The radiator pack of a vineyard tractor needs a seat on the front frame. Datum: the pack's front face on the tractor's centre line, with x to the rear.

- The pack weighs 30 kg, plus a 2.4 kg air cleaner and two side panels of 3 kg each, and the front of the closed hood rests on it with up to 15 kg; allow 5 g on rough ground
- Its foot reaches from x = −30 to 200 mm and 178 mm to each side, with four M8 bolts at x = −16 and 186, y = ±160 mm
- There is no room for nuts underneath
- Two frame rails, 15 mm thick, run lengthwise with their inner faces 100 mm from the centre line
- Below, at x = 177.5, y = ±70 mm, are two M16 bolts of the axle's pivot, tightened from above before the pack goes on

A flat plate across both rails is enough. At 5 g the pack and what it carries, 53 kg in all, push with about 2.6 kN. The plate overhangs the rails by 63 mm, and the stress there stays below 35 MPa, so strength doesn't set the thickness.

The threads do. With no room for nuts, the M8 holes are tapped in the plate, and 8 mm gives six full turns. S355 plate is welded to the rails along with the rest of the frame.

The plate measures 254 × 356 mm, matching the foot's width and running a little past it front and rear, with corners rounded to 15 mm.

Two 40 mm holes stand over the pivot bolts and let a socket through. The pack's foot covers them later, so a dealer must lift the pack off to reach those bolts.

The part in FreeCAD (millimetres):

```python
"""Cooler deck."""

import FreeCAD as App
import Part
from FreeCAD import Vector


def grid(xs, ys):
    return [(x, y) for x in xs for y in ys]


def hole(diameter, start, end, at):
    return [Part.makeCylinder(diameter / 2, end - start, Vector(x, y, start)) for x, y in at]


COOLER_X = -340
COOLER_DEPTH = 170
COOLER_FOOT = 178
COOLER_FEET = grid((-16, COOLER_DEPTH + 16), (-160, 160))
TRUNNION = (135, 190)
PIVOT_BOLTS = [(-70, 27), (70, 27)]
DECK_PLATE = 8
PIVOT_FACE = TRUNNION[0] + 0.5
PIVOT_X = PIVOT_FACE + PIVOT_BOLTS[0][1]


def make_cooler_deck():
    deck = Part.makeBox(COOLER_DEPTH + 52 + 32, 2 * COOLER_FOOT, DECK_PLATE, Vector(-32, -COOLER_FOOT, 0))
    corners = [e for e in deck.Edges if e.BoundBox.ZLength > DECK_PLATE / 2]
    deck = deck.makeFillet(15, corners)
    holes = hole(8, 0, DECK_PLATE, COOLER_FEET)
    holes += hole(40, 0, DECK_PLATE, [(-PIVOT_X - COOLER_X, y) for y, _ in PIVOT_BOLTS])
    return deck.cut(holes)


result = make_cooler_deck()
Part.show(result)
```
